On top of a wafer elevator's column sits a brake, directly under the open cassette. Its friction disc sheds dust and the screw's end turns inside it. We need a cover that shuts both in.

All sizes are from the screw's axis and the flat plate that the brake stands on. The brake is 48 mm across and 14 mm high; its screw heads reach 17 mm, and its hub and the screw's end 21 mm. The plate has four M3 threads on a 58 mm circle, at 45° to the column's sides, and its front edge is 34 mm from the axis. When the lift is at its lowest, the parts above the brake come down to 47 mm.

The brake's lead, 3.2 mm thick in a soft bush of 6.6 mm, leaves toward the right, along the plate. The cover must come off for service without unplugging the lead. Outside it is wiped with diluted isopropanol. 150 a year.

A closed cup, turned from 6061-T6 bar, has no seam for dust to leave by. Rim and hollow are turned in one chucking, so the rim sits flat on the plate. Anodising stands up to the wiping.

The hollow is 50 mm wide and 23 mm deep, which leaves 1 mm round the brake and 2 mm over the turning screw. With a 2 mm roof the cap is 25 mm high, 22 mm below the lowest parts above it.

The wall is 8 mm thick because the four M3 screws run down through it, with 2.3 mm of metal on either side of each 3.4 mm hole. At 66 mm outside, the cap ends 1 mm inside the plate's front edge.

The lead leaves through a notch 6 mm wide and 6 mm high. It is open at the bottom, so the cap lifts straight off the lead. The 6.6 mm bush is squeezed in it, which all but closes it and grips the lead.

The part in CadQuery (millimetres):

```python
"""Dust cap. Shuts in the brake and the screw's turning end, which lie under the cassette; it lifts off the brake's lead."""

import cadquery as cq

CLEARANCE = {3: 3.4, 4: 4.5, 5: 5.5, 6: 6.6}
small_break = 0.3
dust_cap_d, dust_cap_h, dust_cap_bore, dust_cap_room, dust_cap_circle = 66, 25, 50, 23, 58
lead_notch_w = 6
lead_notch_h = 6

lead_notch = cq.Workplane("XY").box(dust_cap_d, lead_notch_w, lead_notch_h, centered=(False, True, False))

result = (
    cq.Workplane("XY")
    .circle(dust_cap_d / 2)
    .extrude(dust_cap_h)
    .faces("|Z")
    .edges()
    .chamfer(small_break)
    .faces("<Z")
    .workplane()
    .hole(dust_cap_bore, dust_cap_room)
    .cut(lead_notch)
    .faces(">Z")
    .workplane(origin=(0, 0, dust_cap_h))
    .polarArray(dust_cap_circle / 2, 45, 360, 4)
    .hole(CLEARANCE[3])
)
```
